A sheet-metal carrier for hydraulic pipes hangs from a short arm on a crane boom. The arm is a channel of 4 mm sheet, 90 mm high, 50 mm deep and 335 mm long, open towards the carrier. When the boom leans, the carrier's weight twists the arm with about 250 N m. This part joins arm and carrier.

- The carrier's 4 mm web lies flat against the arm's open side.
- It has M6 nuts, 182 and 285 mm from the arm's root, 12 mm above and below its centre line.
- The M6 × 16 screws come from inside the channel, through a window in its back.
- The gap between the flanges is 82 mm.
- Vibration and weather.

Needed: 60 a year.

The twist decides this piece. An open channel of 4 mm sheet would see about 250 MPa in shear from 250 N m. Closed to a box with roughly 44 × 86 mm between wall centres, it sees about 8 MPa, apart from the window's surroundings.

So the part is a full-length lid and not just a screw flange: 335 × 82 mm, which fills the gap between the flanges from root to end. Its outer face lies flush with their edges, and the carrier seats flat on it.

It is 8 mm S355, laser cut and welded in. With the carrier's 4 mm, a 16 mm screw keeps 4 mm for the nut. Four 6.6 mm holes match the carrier's nuts. The seams along the flanges can only be welded from outside, where the carrier seats, so they are ground flush there. Otherwise no folding or machining is needed, and the plate is painted with the arm.

The part in OpenSCAD (millimetres):

```openscad
// Arm plate. x runs out along the arm, from 227 mm off its root; y runs up from its centre line; z runs from the carrier's web into the channel.

$fn = 96;

thin = 4;
wall = 8;
clear_6 = 6.6;
arm_h = 90;
arm_l = 335;
arm_window = 108;
arm_screws = [for (x = [-45, 58], t = [-1, 1]) [x, t * 12]];  // the outer two as near the arm's end as the window lets a driver come
eps = 0.01;

difference() {
    translate([arm_window - arm_l, thin - arm_h / 2, 0])
        cube([arm_l, arm_h - 2 * thin, wall]);

    for (p = arm_screws)
        translate([p[0], p[1], -eps])
            cylinder(d = clear_6, h = wall + 2 * eps);
}
```
